This cover closes the outboard side of a walking robot's wheel hub, keeps its gears and springs in place and must come off easily for service; ten are needed a year, for dusty ground. Heights count outward from the legs' outer face, on which it lies, and angles from one leg. Below it are a ring gear 30 across with its face at -2, a 7.4 mm sun gear at -1.8, three screw heads of 5 mm on a 15.4 circle at -0.7, and a drive ring with a 30.1 bore at -0.3, all of which turn against the cover; two springs, 4.8 x 10, lie at radius 23, height -1.3, at 45° and 225°, and push with up to 17 N each. The hub offers notches there, 8.3 wide and 2.3 deep from radius 26.5 down to -8.8, with radial pilot holes for 2.2 mm screws at -5.8.

The cover carries only the springs' push and stops the gears from wandering out. A 64 x 2.5 mm disc of sintered PA12 is enough, and printing adds the features on its inner face at once.

A 29.1 mm spigot, 1.5 high, enters the drive ring's bore and stops 0.5 short of the ring gear. A 7 mm boss, 1.3 high, stops 0.5 short of the sun. Between them the face is left clear to 21.4 mm for the screw heads.

Two troughs, 10 mm long, take the outer side of the springs, and their ends carry the load.

Two tabs, 8 x 2 x 8.5 mm, reach down into the notches. Their screws go in radially, through the gap between the legs, so the outer face has no heads to catch on stones, and two screws open the hub.

CAD program (build123d, mm):

```python
"""Outer disc. The face that lies on the legs is z = 0."""

import math
from build123d import *

SLIP = 0.15  # a side, between spring and trough
EDGE = 0.3  # lead-in of the spigot and the tabs
TAPPING_HOLE = 2.4
BEARING_W = 4
BEARINGS_AT = (51.2, 64.4)
BEARING_FLOAT = 0.1
AXLE_END = BEARINGS_AT[1] + BEARING_W + BEARING_FLOAT
RETAINER_T = 1
MODULE = 0.5
SHIFT = 0.4
SUN_TEETH = 12
PLANET_TEETH = 18
PLANET_PCD = MODULE * (SUN_TEETH + PLANET_TEETH + 2 * SHIFT)
GEARS_AT, GEAR_FLOAT = AXLE_END + RETAINER_T, 0.1
SUN_W = 4.1
STUD_HEAD_D = 5
RING_W = 4
CLUTCH_AT = 71.5
PLUNGER_ANGLE = 135
SPIDER_BORE = 30.1
SPIDER_T = 7.4
FORK_T = 2
CUSHION_R = 23
CUSHION_D = 4.8
CUSHION_L = 10
CUSHION_AT = CLUTCH_AT + (SPIDER_T - FORK_T) / 2
TRACK = 143
HUB_D = 64
DISC_T = 2.5
SPOKE_T = 8
SPOKE_AT = (TRACK - SPOKE_T) / 2
HUB_PLAY = 0.5
TAB_R, TAB_W, TAB_T, TAB_H, TAB_SCREW_H, TAB_ANGLE = 26.5, 8, 2, 8.5, 2.2, 45  # two screws in the gap between the discs hold the outer one by its tabs
Z = Vector(0, 0, 1)
STANDING = (Align.CENTER, Align.CENTER, Align.MIN)
CUT = Mode.SUBTRACT


def boss(d, length, along, *points, mode=Mode.ADD):
    """A round boss from each point."""
    with Locations(*[Plane(origin=p, z_dir=along).location for p in points]):
        Cylinder(d / 2, length, align=STANDING, mode=mode)


def hole(d, depth, along, *points):
    """A flat-bottomed hole from each point."""
    boss(d, depth, along, *points, mode=CUT)


def ring_of(d, count, z=0, start=45):
    return [(d / 2 * math.cos(a := math.radians(start + k * 360 / count)), d / 2 * math.sin(a), z) for k in range(count)]


def spring_windows(z):
    """Troughs for the two springs, as long as these are when fitted."""
    for p in ring_of(2 * CUSHION_R, 2, z, start=PLUNGER_ANGLE - 90):
        along = Z.cross(Vector(p)).normalized()
        hole(CUSHION_D + 2 * SLIP, CUSHION_L, along, Vector(p) - along * CUSHION_L / 2)


face = SPOKE_AT + SPOKE_T
spigot, over_sun = face - CLUTCH_AT - RING_W / 2 - HUB_PLAY, face - GEARS_AT - GEAR_FLOAT - SUN_W - HUB_PLAY
with BuildPart() as disc:
    with BuildSketch():
        Circle(HUB_D / 2)
    extrude(amount=DISC_T)
    spring_windows(CUSHION_AT - face)
    # Its spigot shuts the ring in and its centre the sun; a groove clears the planets' screws
    boss(SPIDER_BORE - 2 * HUB_PLAY, spigot, -Z, (0, 0, 0))
    chamfer(disc.edges().group_by(Axis.Z)[0], EDGE)
    hole(PLANET_PCD + STUD_HEAD_D + 2 * HUB_PLAY, spigot, -Z, (0, 0, 0))
    boss(MODULE * (SUN_TEETH + 2), over_sun, -Z, (0, 0, 0))
    with BuildSketch():  # tabs
        with PolarLocations(TAB_R, 2, start_angle=TAB_ANGLE):
            Rectangle(TAB_T, TAB_W, align=(Align.MIN, Align.CENTER))
    extrude(amount=-TAB_H)
    chamfer(disc.edges().group_by(Axis.Z)[0], EDGE)
    for p in ring_of(2 * TAB_R, 2, TAB_SCREW_H - SPOKE_T, start=TAB_ANGLE):
        hole(TAPPING_HOLE, TAB_T, (p[0], p[1], 0), p)

result = disc.part
```
